This part closes the bottom of a checkweigher's housing, which is a low base in front and an upright column behind. Measure back from the inside of the base's front toe, and sideways from the middle plane.

- Side walls: inside faces at ±247.0 mm as far back as 679, then slanting in to ±194.9 at the rear wall, whose inside is at 790.9.
- The column's front wall stands on the part at 492. Two lengthwise ribs stand on it at ±150, between toe and front wall.
- Four upright foot bosses of 38.1 diameter have their axes at ±250, 3 in front of the datum and 680 behind it.

Forks lift the whole machine, about 190 kg, by this part. It is hosed down daily at 5 to 35 °C, and no water may get in. We build 300 a year, with one in each.

Forks press on this plate with the machine's full weight, 190 × 9.81 = 1860 N, and they may press between the ribs. So it is 6.35 mm thick. Bending stiffness goes with the cube of thickness, which makes it (6.35/3.04)³ = 9 times as stiff as 3 mm sheet.

It is 304 stainless, because it is hosed down daily. The laser cuts it flat, and it needs no bends.

The outline, 494 wide and 791 long, follows the inside faces of the walls. They can then be welded to its edge all round, which keeps water out.

The bosses' axes lie 3 mm outside the plate, so they sit in round notches and not in closed holes. At 38.3 across, a notch leaves 0.1 mm round the boss, a gap that a weld closes easily. The plate is passivated after welding, together with the rest of the housing.

The part in build123d (millimetres):

```python
"""Floor. A heavy plate closes base and column from below, and takes the forks that lift the machine.

x runs toward the rear, and x = 0 lies 191.96 behind the inside of the toe; z = 0 is the plate's underside.
"""

from itertools import pairwise
from math import cos, radians, sin, tan
from build123d import *

Z = Vector(0, 0, 1)
SIDES = (1, -1)
SHEET = 3.04
PLATE = 6.35
HALF_W = 250
INNER_W = HALF_W - SHEET
TOE_X = -195
BEND_X = 488
REAR_X = 602
BEVEL = 25
BEVEL_L = (REAR_X - BEND_X) / cos(radians(BEVEL))
CORNER_W = HALF_W - BEVEL_L * sin(radians(BEVEL))
EAVES_W = CORNER_W - SHEET / cos(radians(BEVEL))
INNER_BEND = (BEND_X - SHEET * tan(radians(BEVEL / 2)), INNER_W)
INNER_CORNER = (REAR_X - SHEET, EAVES_W + SHEET * tan(radians(BEVEL)))
FEET = [(x, side * HALF_W) for x in (BEND_X, TOE_X) for side in SIDES]
BOSS_D = 38.1


def at(point, way, x_dir=None):
    """The place at a point whose z axis runs along way."""
    return Plane(origin=point, x_dir=x_dir, z_dir=way).location


def outline(plane, corners):
    """A closed sketch through corners (u, v) or (u, v, radius)."""
    points = [corner[:2] for corner in corners]
    if sum(a[0] * b[1] - a[1] * b[0] for a, b in pairwise(points + points[:1])) < 0:
        points.reverse()
    with BuildSketch(plane) as sketch:
        Polygon(*points, align=None)
        for u, v, *radius in corners:
            if radius:
                fillet(sketch.vertices().sort_by_distance((u, v, 0))[0], radius[0])
    return sketch.sketch


def both_ends(half):
    """Half an outline of corners (u, v), followed by its image about v = 0."""
    return [*half, *((u, -v, *rounding) for u, v, *rounding in reversed(half))]


def drill(points, face_way, diameter, depth):
    """Holes into the face that looks along face_way."""
    with Locations(*(at(point, face_way) for point in points)):
        Cylinder(diameter / 2, depth, align=(Align.CENTER, Align.CENTER, Align.MAX), mode=Mode.SUBTRACT)


half = [(TOE_X + SHEET, INNER_W), (*INNER_BEND, SHEET), INNER_CORNER]
with BuildPart() as floor:
    extrude(outline(Plane.XY, both_ends(half)), PLATE)
    drill([(x, y, PLATE) for x, y in FEET], Z, BOSS_D + 0.2, PLATE)

result = floor.part
```
